A mobile robot carries its battery low between the drive wheels, and this part holds it there. The pack measures 198 x 368 x 135 mm, has its edges rounded to 5 mm, weighs 11 kg and is lowered through a 202 x 372 mm opening in a 4.76 mm mild steel chassis plate, whose underside lies 155 mm above the floor; a padded strap then presses it down from above, with its top 35 mm over that underside. The drives leave 240 mm of width, nothing may hang lower than 45 mm above the floor, loose objects may strike from below, and weight down here is welcome because an arm above tries to tip the vehicle; we need 25 a year.

The pack needs a floor and four walls under the opening, so I fold an open box from one sheet of S235 and weld its rim to the plate's underside. It measures 214 x 384 x 105 mm outside. That leaves about 3 mm beside the pack, and the floor lies 50 mm above the ground.

The depth sets the strap's height: 135 mm of pack less 100.2 mm of inner depth leaves 34.8 mm above the plate's underside.

I use the plate's own 4.76 mm thickness. It welds evenly to the plate and takes knocks from below, and its roughly 7.2 kg sits where it steadies the vehicle. Laser cutting and four bends of 5.6 mm inside radius need no tool. The walls end 0.2 mm short of each other's inner faces, which leaves an open groove at each corner for the weld.

The part in CadQuery (millimetres):

```python
"""Battery tub, open side up. z = 0 is the underside of its floor, 50 above the ground; the rim at z = 105 meets the plate's underside."""

import cadquery as cq

FLOOR_GAP = 50
PLATE_Z = 155
WALL_T = 4.76
WALL_BEND = 5.6
BATTERY = (198, 368, 135)
TUB_Z = FLOOR_GAP


def side(width, reach, height, t, radius, wider):
    """The bend and wall at +y of a floor that ends at y = reach; the wider wall closes the corner of the box."""
    bend_centre = t + radius
    bend = (
        cq.Workplane("XZ", origin=(0, reach, 0))
        .center(0, t / 2)
        .rect(width, t)
        .revolve(90, (0, bend_centre - t / 2, 0), (1, bend_centre - t / 2, 0))
    )
    wall = (
        cq.Workplane("XY", origin=(0, reach + radius, bend_centre))
        .box(width + 2 * wider, t, height, centered=(True, False, False))
    )
    return bend.union(wall)


def pan(width, length, depth, t, radius):
    """An open box by its outer sizes."""
    x, y = width - 2 * (t + radius), length - 2 * (t + radius)
    body = cq.Workplane("XY").box(x, y, t, centered=(True, True, False))
    for angle, across, along in ((0, x, y), (90, y, x), (180, x, y), (270, y, x)):
        flange = side(across, along / 2, depth - t - radius, t, radius, radius - 0.2)
        body = body.union(flange.rotate((0, 0, 0), (0, 0, 1), angle))
    return body


result = pan(BATTERY[0] + 16, BATTERY[1] + 16, PLATE_Z - TUB_Z, WALL_T, WALL_BEND)
```
